Sixteen of these go into each floor-scrubbing machine, so 4,800 a year. Fourteen are the bearings of swinging links and lift arms.

Take the face of the fixed plate as datum. A hardened 10 mm shoulder screw stands out of it, with 16 mm between plate and screw head. The link is 8 mm thick, with a reamed 14 mm seat, and turns on that screw. Screw heads 5.5 mm high stand on the plate under the link's path, and the link must pass over them.

The other two fill the spaces beside an actuator's eye on the same size of pin: 15 mm on each side, between the eye and a sheet wall.

Motion is slow, through less than 40°. The worst radial load is 910 N, when the lift jams. The pivots are splashed with dirty water and detergent, and nobody will grease them.

No grease, dirty water and slow swings suit acetal, turned from rod.

One flanged shape does both jobs. The 8 mm shank fills the link's seat. The 7 mm flange, 22 mm across, holds the link off the plate: with 0.5 mm of play it stands at 7.5 mm and clears the 5.5 mm screw heads by 2 mm. The whole length is 15 mm, which leaves 1 mm of end play under the screw's head and also fills the space beside the actuator's eye.

The shank is 14.08 mm, a press fit of 0.08 mm in the reamed seat, with a tapered tip to start it. Pressing closes the bore, so it is turned to 10.16 mm and keeps about half of that play on the pin.

At 910 N the pressure under the 8 mm link is 910 / (10 × 8) = 11 MPa, which acetal takes in so slow a swing.

The part in CadQuery (millimetres):

```python
"""Pivot bush."""

import cadquery as cq

HEAVY = 8
BUSH_FLANGE = 7
BUSH_D = 14
PIN_D = 10


def bush_profile(bore, d):
    r, end = bore / 2 + 0.08, BUSH_FLANGE + HEAVY
    return [(r, 0), (d / 2 + 4, 0), (d / 2 + 4, BUSH_FLANGE), (d / 2 + 0.04, BUSH_FLANGE), (d / 2 + 0.04, end - 0.5), (d / 2 - 0.3, end), (r, end)]


PIVOT_BUSH = bush_profile(PIN_D, BUSH_D)

result = cq.Workplane("XZ").polyline(PIVOT_BUSH).close().revolve(360, (0, 0, 0), (0, 1, 0))
```
